Each folding arm of a drone is locked open by a pin that the user fits by hand, outdoors and without tools; 600 are needed a year. Measured down from the frame's top face, the pin passes a 6.6 mm plate hole to 1.5 mm, a 6.00 mm fork bore to 12.3 mm, the arm's 6.03 mm bore from 12.5 to 36.5 mm, and the second fork bore from 36.7 to 47.5 mm, and ends in an M5 nut whose thread runs from 48.1 to 51 mm. A rubber washer, 12 mm across and 2 mm thick, lies on the top face to stop it working loose, the tank's wall is 17 mm from the axis, and the arm's lift brings an 18.5 N m couple onto the pin.

A fit in three bores and a thread on one axis call for turning. I use stainless 303, which cuts freely and needs no coating that would spoil the fit.

The shank is 5.95 mm, so it slides into the 6.00 mm bores by hand. It is 47.5 mm long and reaches into the lower fork. A 3.8 mm relief follows, then 5.4 mm of M5 thread, enough to pass right through the nut. The shank's end and the thread's tip are chamfered to find their bores.

The couple acts between fork sides 35 mm apart, 530 N at each. With an effective lever of about 7 mm, bending is 3.7 N m on 21 mm³, or 180 MPa. That asks for cold-drawn bar, not annealed.

The head is 16 mm across and 8 mm high, which leaves 9 mm to the tank for fingertips; its knurl is not drawn. It squeezes the washer from 2 to 1.6 mm.

CAD program (FreeCAD, mm):

```python
"""Lock screw. z points up from the head's underside, which sits 1.6 mm above the frame's top face, on the squeezed washer."""

import FreeCAD as App
import Part
from FreeCAD import Vector

LOCK_HEAD_D, LOCK_HEAD_H, LOCK_SHANK_D, LOCK_SHANK_L, LOCK_L = 16, 8, 5.95, 47.5, 54.5
LOCK_RELIEF_D = 3.8
LOCK_RELIEF_L = 1.6


def half_section(points):
    """A turned profile (radius, z), to revolve about z."""
    corners = [Vector(r, 0, z) for r, z in points]
    return Part.Face(Part.makePolygon(corners + corners[:1]))


def lock_screw_profile():
    head, shank, relief = LOCK_HEAD_D / 2, LOCK_SHANK_D / 2, LOCK_RELIEF_D / 2
    return [(0, LOCK_HEAD_H), (head - 1, LOCK_HEAD_H), (head, LOCK_HEAD_H - 1), (head, 0), (shank, 0), (shank, 0.4 - LOCK_SHANK_L), (shank - 0.4, -LOCK_SHANK_L),
            (relief, -LOCK_SHANK_L), (relief, -LOCK_SHANK_L - LOCK_RELIEF_L), (2.5, -LOCK_SHANK_L - LOCK_RELIEF_L), (2.5, 0.5 - LOCK_L), (2, -LOCK_L), (0, -LOCK_L)]


screw = half_section(lock_screw_profile()).revolve(Vector(0, 0, 0), Vector(0, 0, 1), 360)

result = screw
Part.show(result)
```
